This member joins the housing of a powered leg joint to the telescopic tube below it, in a rehabilitation exoskeleton used indoors. Measure from the joint axis and the housing's end face. The housing is 114 mm across, with eight M4 threads on 104 mm; the bearing's split 90 mm outer ring lies 0.9 mm inside it and must be pressed home. A 68 × 80 × 6 shaft seal and an 8 mm stop pin, 50.5 mm below the axis and loaded with 1.6 kN, need seats. The next link's plate turns 8 mm in front. With it turns an encoder's 89 mm code ring, 6.5 mm in front; the 12 × 22 mm read head stands on the housing's end face, 42 to 54 mm to one side of the axis. Behind, a 35 × 25 mm tube slides in a guide 44 mm wide and 29.5 mm deep with a 4 mm roof, ending 279 mm down; its M3 threads lie 22 mm either side, at 68, 100, 172 and 222 mm, and 20.2 mm either side at 274.5 mm. The guide's top is screwed to the housing too, 18 mm behind the end face. On the shank, this piece also carries a cuff's force sensor on four M4 screws, 15 mm either side at 73 and 111 mm, and a knee guard on two, 9 mm either side at 63 mm. A stumble puts 100 N sideways on the sole, 0.99 m below the axis. We need 400 a year.

The sideways load decides this piece. A 5 mm tail, 44 mm wide, has a section modulus of 183 mm³, and 91 N m would bring it to 497 MPa, about the yield of 7075-T6. I therefore let the guide's roof work with it, 30 mm away. Beside the window, 85 N m then becomes 2.8 kN on 70 mm² of metal, or 40 MPa.

It is milled from plate. The head is a 114 mm disc with a 1 mm spigot. The spigot reaches the bearing ring while 0.1 mm still gapes at the housing, so the eight screws clamp the ring and not the rim. The seal's seat is bored in the set-up that cuts the spigot, which keeps the two concentric.

The tube fills the middle, so eight of the guide's screws go into lobes that widen the tail to 52.4 mm only where they sit. The two at the mouth sit closer in, where the tail is 46 mm wide. All ten heads are sunk 2.5 mm.

The model, in build123d:

```python
"""Spine. Z is the joint axis and runs toward the housing, whose end face lies at Z = 16.1; Y runs up the limb."""

import math
from build123d import *

SPINE_Z, TAIL_Z, DECK_Z = 9, 11, 16
BODY_R = 57
ROLLER_D = 90
ROLLER_Z = 17
SEAL_D = 80
SEAL_Z = 10.8
CODE_D = 89
READER_SPAN = (-54, -42, -11, 11)
READER_Z = 10
STOP_R = 50.5
STOP_PIN_D = 8
GUIDE_W = 44
GUIDE_END = -279
SLIDER_W = 35
LINER_PLAY = 0.1
LINER_T = 1
LINER_TAB_Y = -148
RETAINER_X = -8
RETAINER_Y = -205
GIB_Y = -264
GIB_PAD, GIB_SEAT = (29, 22, 5.5), 0.85
MOUTH_W, MOUTH_SCREWS, SPINE_SINK = 46, [(x, -274.5) for x in (-20.2, 20.2)], 2.5
SPINE_WINDOW = (-12, 12, -180, -142, 8.5)
GUIDE_SCREWS = [(x, y) for x in (-22, 22) for y in (-68, -100, -172, -222)]
GUIDE_DOWELS = [(x, -163) for x in (-22, 22)]
INNER_COVER_SCREWS = [(-10, -135), (10, -135), (0, -186)]
SENSOR_BAR_SCREWS, PLATFORM_SCREWS = ([(i * x, j * y) for i in (-1, 1) for j in (-1, 1)] for x, y in ((15, 19), (8, 8)))
CALF_CUFF_Y = -92
GUARD_SCREWS = [(-9, -63), (9, -63)]
DOWEL_PRESS = 0.02
CLEAR = {2.5: 2.7, 3: 3.4, 4: 4.5, 5: 5.5, 6: 6.6}
COUNTERBORE = {3: 6, 4: 8, 5: 9.5, 6: 11}
UP = (0, 0, 1)
DOWN = (0, 0, -1)
STAND = (Align.CENTER, Align.CENTER, Align.MIN)


def sin(angle):
    return math.sin(math.radians(angle))


def cos(angle):
    return math.cos(math.radians(angle))


def bolt_circle(d, count, start=0):
    return [(d / 2 * cos(start + 360 * k / count), d / 2 * sin(start + 360 * k / count)) for k in range(count)]


def sensor_screws(y):
    return [(x, y + along) for x, along in SENSOR_BAR_SCREWS]


BODY_SCREWS = bolt_circle(104, 8, 22.5)


def path(corners, closed=False):
    """Edges through corners (x, y), each rounded by its third number."""
    points, edges, last = [Vector(*c[:2]) for c in corners], [], None
    for k, (point, corner) in enumerate(zip(points, corners)):
        enter = leave = point
        if len(corner) > 2:
            back, on = (points[k - 1] - point).normalized(), (points[(k + 1) % len(points)] - point).normalized()
            half = back.get_angle(on) / 2
            enter, leave = (point + way * corner[2] * cos(half) / sin(half) for way in (back, on))
        if last is None:
            first = enter
        else:
            edges.append(Edge.make_line(last, enter))
        if len(corner) > 2:
            edges.append(Edge.make_three_point_arc(enter, point + (back + on).normalized() * corner[2] * (1 / sin(half) - 1), leave))
        last = leave
    return Wire(edges + [Edge.make_line(last, first)] if closed else edges)


def outline(*corners):
    """A face inside corners (x, y) or (x, y, radius)."""
    area = sum(a[0] * b[1] - b[0] * a[1] for a, b in zip(corners, corners[1:] + corners[:1]))
    return Face(path(corners if area > 0 else corners[::-1], closed=True))


def span(x0, x1, y0, y1, *radius):
    return outline((x0, y0, *radius), (x1, y0, *radius), (x1, y1, *radius), (x0, y1, *radius))


def pad(face, start, end, plane=Plane.XY, mode=Mode.ADD):
    """Extrudes a face between two heights over a plane."""
    extrude(plane.offset(start) * face, amount=end - start, dir=plane.z_dir, mode=mode)


def pocket(face, start, end, plane=Plane.XY):
    pad(face, start, end, plane, Mode.SUBTRACT)


def turn(*profile, mode=Mode.ADD):
    """Revolves a profile of (radius, z) about Z."""
    revolve(Plane.XZ * outline(*profile), Axis.Z, mode=mode)


def ring(bore_d, d, start, end, mode=Mode.ADD):
    turn((bore_d / 2, start), (d / 2, start), (d / 2, end), (bore_d / 2, end), mode=mode)


def at(points, z):
    return [(x, y, z) for x, y in points]


def bore(mouths, way, d, depth, lead=0):
    """Holes from their mouths along a way, with a 45 degree lead-in."""
    with Locations(*[Plane(mouth, z_dir=way) for mouth in mouths]):
        Cylinder(d / 2, depth, align=STAND, mode=Mode.SUBTRACT)
        if lead:
            Cone(d / 2 + lead, d / 2, lead, align=STAND, mode=Mode.SUBTRACT)


def counterbore(mouths, way, d, depth):
    bore(mouths, way, CLEAR[d], depth)
    bore(mouths, way, COUNTERBORE[d], d + 0.4)


def gib_outline(y=0, play=0):
    width, length, r = GIB_PAD
    return span(-width / 2 - play, width / 2 + play, y - length / 2 - play, y + length / 2 + play, r + play)


half = GUIDE_W / 2
edge = [(half + 4.2, -45), (half + 4.2, -72, 4), (half, -77, 4.5)]
for top, bottom, below in ((-96, -104, half), (-158, -175, half), (-217, -225, MOUTH_W / 2)):  # screw lobes
    edge += [(half, top + 4.2, 4.5), (half + 4.2, top, 4), (half + 4.2, bottom, 4), (below, bottom - (half + 4.2 - below), 4.5)]
edge.append((MOUTH_W / 2, GUIDE_END))
with BuildPart() as spine:
    pad(outline(*edge, *[(-x, *rest) for x, *rest in edge[::-1]]), TAIL_Z, DECK_Z)
    ring(0, 2 * BODY_R, TAIL_Z, DECK_Z)
    fillet([e for e in spine.edges().filter_by(Axis.Z) if abs(math.hypot(e.center().X, e.center().Y) - BODY_R) < 0.01 and e.center().Y < -1], 4.5)
    ring(0, 2 * BODY_R, SPINE_Z, TAIL_Z)
    turn((0, DECK_Z), (ROLLER_D / 2 - 0.02, DECK_Z), (ROLLER_D / 2 - 0.02, ROLLER_Z), (0, ROLLER_Z))  # spigot on the bearing's outer ring
    bore([(0, 0, ROLLER_Z)], DOWN, SEAL_D, ROLLER_Z - SEAL_Z, lead=0.5)
    bore([(0, 0, SPINE_Z)], UP, SEAL_D - 4, SEAL_Z - SPINE_Z)
    bore([(0, 0, SPINE_Z)], UP, CODE_D + 1, READER_Z - SPINE_Z)  # room for the code ring
    pocket(span(*[v + 0.4 * k for v, k in zip(READER_SPAN, (-1, 1, -1, 1))], 4.3), SPINE_Z, ROLLER_Z)  # and for its read head
    pocket(span(*SPINE_WINDOW), TAIL_Z, DECK_Z)
    pocket(gib_outline(GIB_Y, LINER_PLAY), DECK_Z - GIB_SEAT, DECK_Z)
    for x, y in MOUTH_SCREWS:  # their heads lie in the corners
        pocket(span(x - math.copysign(3.3, x), 2 * x, 2 * GUIDE_END, y + 3.3, 3.3), TAIL_Z, TAIL_Z + SPINE_SINK)
    counterbore(at(BODY_SCREWS, SPINE_Z), UP, 4, 7)
    bore(at(GUIDE_SCREWS + MOUTH_SCREWS + [(side * (SLIDER_W / 2 + LINER_PLAY + LINER_T / 2), LINER_TAB_Y) for side in (-1, 1)], TAIL_Z), UP, CLEAR[3], 5)
    bore(at(GUIDE_SCREWS, TAIL_Z), UP, COUNTERBORE[3], SPINE_SINK)
    bore([(0, -STOP_R, SPINE_Z)], UP, STOP_PIN_D - DOWEL_PRESS, 7)
    bore(at(GUIDE_DOWELS, TAIL_Z), UP, 3 - DOWEL_PRESS, 5)
    bore([(RETAINER_X, RETAINER_Y, TAIL_Z)], UP, 5 - DOWEL_PRESS, 5)
    bore(at(INNER_COVER_SCREWS, TAIL_Z), UP, 3, 5)
    bore(at([(0, GIB_Y), *GUARD_SCREWS, *sensor_screws(CALF_CUFF_Y)], TAIL_Z), UP, 4, 5)

result = spine.part
```
